A strut, 537 mm between pins, holds up each half of a drone's spray boom. It needs an end piece, the same at top and bottom. Datum: the pin's centre.

- Strut: carbon tube, 10 mm outside, 8 mm inside.
- Pin: M3 screw, square to the strut.
- Top: a slot 6.2 mm wide between jaws 12 mm long in the strut's direction. Above the pin, towards the hub, the slot leaves 6.5 mm.
- Bottom: the piece lies flat against the side of a 12 mm wide jaw, under the screw's head, with 6 mm of screw length for it.
- Pull: 300 N in a 20 g landing.
- Spray and rinsing water; 480 pieces a year.

Both pins ask for a flat tongue 6 mm thick, and the tube for a round plug. Turned from 10 mm bar in 6061-T6, the piece has the strut's own diameter, and only the tongue's two flats are milled.

The tongue runs to 10 mm from the pin. The jaws reach only 6 mm, so the full diameter begins clear of them. Behind the pin the tip is 5 mm long and bevelled. Its corners swing at 5.8 mm, inside the 6.5 mm that the slot leaves.

Beside the 3.2 mm hole, 37 mm² of metal remain: 300 / 37 = 8 MPa.

The plug is 7.8 mm across, which leaves 0.1 mm all round for epoxy, and 20 mm long. Its bond carries 300 / (π x 7.8 x 20) = 0.6 MPa. A shoulder at 14 mm sets the distance between the pins.

Wet with spray, bare aluminium corrodes against carbon. So the piece is anodised before bonding, and the epoxy covers the shoulder too, where the tube's cut end meets it.

CAD program (CadQuery, mm):

```python
"""Strut eye."""

import cadquery as cq

LEAD_IN = 0.5
TUBE_WALL = 1
PIN_HOLE = 3.2
SLIP = 0.1
TONGUE_T = 6
STRUT_D = 10
EYE_TIP = -5
EYE_TONGUE = 10
EYE_SHOULDER = 14
EYE_END = 34
EYE_PLUG = STRUT_D - 2 * (TUBE_WALL + SLIP)


def turned(*profile):
    """Revolves a profile of (diameter, z) about z; it is closed along the axis."""
    points = [(0, profile[0][1]), *[(d / 2, z) for d, z in profile], (0, profile[-1][1])]
    return cq.Workplane("XZ").polyline(points).close().revolve(360, (0, 0), (0, 1))


EYE_PROFILE = [(STRUT_D - 4, EYE_TIP), (STRUT_D, EYE_TIP + 2), (STRUT_D, EYE_SHOULDER), (EYE_PLUG, EYE_SHOULDER), (EYE_PLUG, EYE_END - LEAD_IN), (EYE_PLUG - 2 * LEAD_IN, EYE_END)]

cheeks = (
    cq.Workplane("XY", origin=(0, 0, EYE_TIP))
    .pushPoints([(0, TONGUE_T), (0, -TONGUE_T)])
    .rect(2 * STRUT_D, TONGUE_T)
    .extrude(EYE_TONGUE - EYE_TIP)
)
cross_hole = cq.Workplane("XZ").circle(PIN_HOLE / 2).extrude(STRUT_D, both=True)

eye = turned(*EYE_PROFILE).cut(cheeks).cut(cross_hole)

result = eye
```
